Top cover of a sealed, towed survey float; five a year. Datum: centre of its seating plane, x lengthwise.

- Seat: a 4 mm sponge gasket needing 30 per cent squeeze, from 21 mm inside to 9 mm outside the screw line. That line is a rounded hexagon, 366 mm wide and 644 mm long, with 32 screws of 6 mm shoulder. Their heads stop 6.8 mm above the hull's flange. With heat the screws shift up to 0.95 mm against the lid.
- Inside: a 2.4 GHz aerial reaching 137 mm up at (-90, 45).
- Roof: prism mount at the centre, three M4 on a 26 mm circle, 200 N sideways 129 mm above the roof; a steel disc, 120 mm across and 3 mm thick, is glued under the roof there. Gauge at x -118, body 17 x 27, M3 at 23 x 37. Selector at x 108, body 18, M3 at 22 square. Snap-in switch at x 157, 30.6 x 15 over its wings, which grip a 1.5 mm steel plate glued on the roof.
- +y wall: M12 vent at x 0, 104 up; charging socket at x -80, 94 up, drilled like the selector.

Rain, sun, -10 to 50 °C.

The aerial rules out metal, and five a year rules out an injection tool. I vacuum-form the lid from 10 mm ASA, which stands sunlight, over a male tool.

- **Form:** 164 mm high, which leaves about 20 mm over the aerial at the mean wall of 6.7 mm. The walls slope 8.5 degrees to release, and the shoulder has a 22 mm radius so that the sheet is not drawn sharply.
- **Flange:** a 30 per cent squeeze leaves the gasket at 2.8 mm, so the flange must be 6.8 - 2.8 = 4 mm. Forming cannot hold that, so it is faced after forming. It ends 11 mm outside the screw line, just past the gasket.
- **Screw holes:** 8 mm, giving 1 mm all round each shoulder against the 0.95 mm shift.
- **Openings:** routed in the roof with 0.2 to 0.4 mm of play a side. The two wall fittings are drilled square to the sloping wall in a jig.

The roof under the prism mount is to be tested at 200 N.

The model, in build123d:

```python
"""Lid."""

import functools
import math
from build123d import *

ROOT2 = math.sqrt(2)
CLEAR = {3: 3.4, 4: 4.5, 5: 5.5, 6: 6.6, 8: 9}  # clearance holes
WALL = 6.7
FLANGE_T = 4  # faced to size, since it sets the gasket's squeeze; the sheet draws no thinner than 4.1, so there is stock everywhere
SHELL_FOOT = (157, 320, 50, 60)
SHELL_DEPTH, SHELL_DRAFT, SHOULDER_R, FOOT_R = 160, 8.5, 22, 4
SCREW_LINE, LID_SCREWS = (183, 355, 80, 80), 32
LID_MARGIN = 11
HEAT_PLAY = 1  # room all round each fastener for the shells to move on the steel ring; 40 K takes 0.95 at the tips
LID_SHOULDER = (6, 12)
LID_HOLE = LID_SHOULDER[0] + 2 * HEAT_PLAY
SHELL_TOP = FLANGE_T + SHELL_DEPTH
CUT_PLAY = 0.4
SOCKET_PCD = 26
GAUGE_X = -118
GAUGE_SCREWS = (23, 37)
GAUGE_BODY = (17, 27, 18)
SELECTOR_X = 108
SELECTOR_SCREWS = 22
SELECTOR_BODY = (18, 26)
ROCKER_X = 157
ROCKER_BODY = (29, 15, 20)
WING = 0.8
VENT_H = 100
VENT_HOLE = 12.5
CHARGE_X = -80
CHARGE_H = 90


def grid(size):
    """The four corners of a centred rectangle."""
    return [(i * size[0] / 2, j * size[1] / 2) for i in (-1, 1) for j in (-1, 1)]


def hexagon_points(half, reach):
    return [(reach, 0), (reach - half, half), (half - reach, half), (-reach, 0), (half - reach, -half), (reach - half, -half)]


def hexagon(sizes, grow=0):
    half, reach, side_r, tip_r = sizes
    with BuildSketch() as plan:
        Polygon(*hexagon_points(half + grow, reach + grow * ROOT2), align=None)
        fillet([v for v in plan.vertices() if abs(v.Y) > 1], side_r + grow)
        fillet([v for v in plan.vertices() if abs(v.Y) < 1], tip_r + grow)
    return plan.sketch


@functools.cache
def lid_screws():
    """Evenly spaced round the flange, with one at each tip."""
    line = hexagon(SCREW_LINE).wire()
    start = line.param_at_point((line.bounding_box().max.X, 0, 0))
    spots = [line.position_at((start + k / LID_SCREWS) % 1) for k in range(LID_SCREWS)]
    return [(round(p.X, 2), round(p.Y, 2)) for p in spots]


GAUGE_HOLES = [(GAUGE_X + x, y) for x, y in grid(GAUGE_SCREWS)]
SELECTOR_HOLES = [(SELECTOR_X + x, y) for x, y in grid((SELECTOR_SCREWS, SELECTOR_SCREWS))]


def far_wall(x, height):
    """A place on the outside of the lid's +y wall, with z outward."""
    return Location((x, SHELL_FOOT[0] - height * math.tan(math.radians(SHELL_DRAFT)), FLANGE_T + height), (SHELL_DRAFT - 90, 0, 0))


VENT, CHARGE = far_wall(0, VENT_H), far_wall(CHARGE_X, CHARGE_H)
CHARGE_HOLES = [CHARGE * Pos(x, y) for x, y in grid((SELECTOR_SCREWS, SELECTOR_SCREWS))]


@functools.cache
def dome(inset):
    """The form of lid and hull on a slab, inset from its outside. Inset by the wall, it is the forming tool; what that leaves below z = 0 is faced off."""
    half, reach, side_r, tip_r = SHELL_FOOT
    slope = math.radians(SHELL_DRAFT)
    back = inset / math.cos(slope) - inset * math.tan(slope)
    with BuildPart() as form:
        with BuildSketch(Plane.XY.offset(FLANGE_T - inset)):
            Polygon(*hexagon_points(half - back, reach - back * ROOT2), align=None)
        extrude(amount=SHELL_DEPTH, taper=SHELL_DRAFT)
        upright = lambda: [e for e in form.edges().filter_by(GeomType.LINE) if e.bounding_box().size.Z > SHELL_DEPTH / 2]
        fillet([e for e in upright() if abs(e.center().Y) < 1], tip_r - inset)
        fillet([e for e in upright() if abs(abs(e.center().X) - (reach - half)) < 15 and abs(e.center().Y) > half / 2], side_r - inset)
        fillet(form.faces().sort_by(Axis.Z)[-1].edges(), SHOULDER_R - inset)
        with BuildSketch(Plane.XY.offset(FLANGE_T - inset)):
            Rectangle(2 * reach + 80, 2 * half + 180)
        extrude(amount=-20 - inset)
        slab = [f for f in form.faces().filter_by(Axis.Z) if f.inner_wires()][0]
        fillet(slab.inner_wires()[0].edges(), FOOT_R + inset)
    return form.part


outside, inside, rim = dome(0), dome(WALL), hexagon(SCREW_LINE, LID_MARGIN)
screws = lid_screws()
with BuildPart() as lid:
    add(outside)
    add(inside, mode=Mode.SUBTRACT)
    extrude(rim, amount=SHELL_TOP + 1, dir=(0, 0, 1), mode=Mode.INTERSECT)
    with BuildSketch():
        with Locations(*screws):
            Circle(LID_HOLE / 2)
        with PolarLocations(SOCKET_PCD / 2, 3):
            Circle(CLEAR[4] / 2)
        with Locations(*GAUGE_HOLES, *SELECTOR_HOLES):
            Circle(CLEAR[3] / 2)
        with Locations((GAUGE_X, 0)):
            RectangleRounded(GAUGE_BODY[0] + CUT_PLAY, GAUGE_BODY[1] + CUT_PLAY, 2.5)
        with Locations((SELECTOR_X, 0)):
            Circle((SELECTOR_BODY[0] + CUT_PLAY) / 2)
        with Locations((ROCKER_X, 0)):
            RectangleRounded(ROCKER_BODY[0] + 2 * (WING + CUT_PLAY), ROCKER_BODY[1] + 2 * CUT_PLAY, 2.5)
    extrude(amount=SHELL_TOP + 1, mode=Mode.SUBTRACT)
    with Locations(VENT):
        Cylinder(VENT_HOLE / 2, 4 * WALL, mode=Mode.SUBTRACT)
    with Locations(CHARGE):
        Cylinder((SELECTOR_BODY[0] + CUT_PLAY) / 2, 4 * WALL, mode=Mode.SUBTRACT)
    with Locations(*CHARGE_HOLES):
        Cylinder(CLEAR[3] / 2, 4 * WALL, mode=Mode.SUBTRACT)

result = lid.part
```
